An exoskeleton's knee turns on this axle. Positions are given from the mid-plane of the knee. Two steel cheeks of the shank, each 4 mm thick with a 14 mm bore, stand 5.8 to 9.8 mm either side, and the axle must be fast in both. Outside them it turns in bronze bushes of 14 mm bore, from 9.9 to 16.9 mm; a closed wall follows at 17 mm on one side. An angle sensor faces the other end, and its magnet sits in a holder of 8.9 mm diameter and 8 mm length that goes inside the axle. When the wearer sits on the locked leg, one bush takes 5.3 kN; otherwise the knee swings with every step, with little grease. 120 a year.

The axle has to grip in the middle and run at both ends, on one nominal diameter. It gets a 14.02 mm press seat over the 19.6 mm across the cheeks, and journals of 13.95 mm beyond. The smaller journals pass through the cheeks' bores without scoring them.

Seated, 5.3 kN on 14 x 6.8 mm of bush is 56 MPa. The load acts 5.5 mm outside the cheek's middle and bends the axle with 29 N m. Even with a 9 mm bore that is only about 130 MPa, so the bore can run right through and take the magnet's holder.

Wear matters more than strength. 42CrMo4 is turned 0.1 mm a side over size, hardened to 50 HRC, and seat and journals are ground in one setting, so they share one axis. A length of 33.4 mm leaves 0.3 mm to the closed wall.

The model, in OpenSCAD:

```openscad
// Knee axle.

$fn = 96;

PIVOT_FIT = 0.05;
PRESS_FIT = 0.02;
// the knee's axle is fast in both cheeks and turns in the side walls of the housing
AXLE_D = 14;
AXLE_BORE = 9;
AXLE_HALF = 16.7;
LEAD = 0.3;
CHEEK_T = 4;
CHEEK_GAP = 11.6;
CHEEK_Z = CHEEK_GAP / 2 + CHEEK_T;

AXLE_SEAT_R = (AXLE_D + PRESS_FIT) / 2;
AXLE_RUN_R = (AXLE_D - PIVOT_FIT) / 2;

// A round piece from its half section [radius, z].
module lathe(profile) {
    rotate_extrude() polygon(profile);
}

end = [
    [AXLE_SEAT_R, CHEEK_Z],
    [AXLE_RUN_R, CHEEK_Z],
    [AXLE_RUN_R, AXLE_HALF - LEAD],
    [AXLE_RUN_R - LEAD, AXLE_HALF],
    [AXLE_BORE / 2, AXLE_HALF]
];

lathe(concat(end, [for (i = [len(end) - 1 : -1 : 0]) [end[i][0], -end[i][1]]]));
```
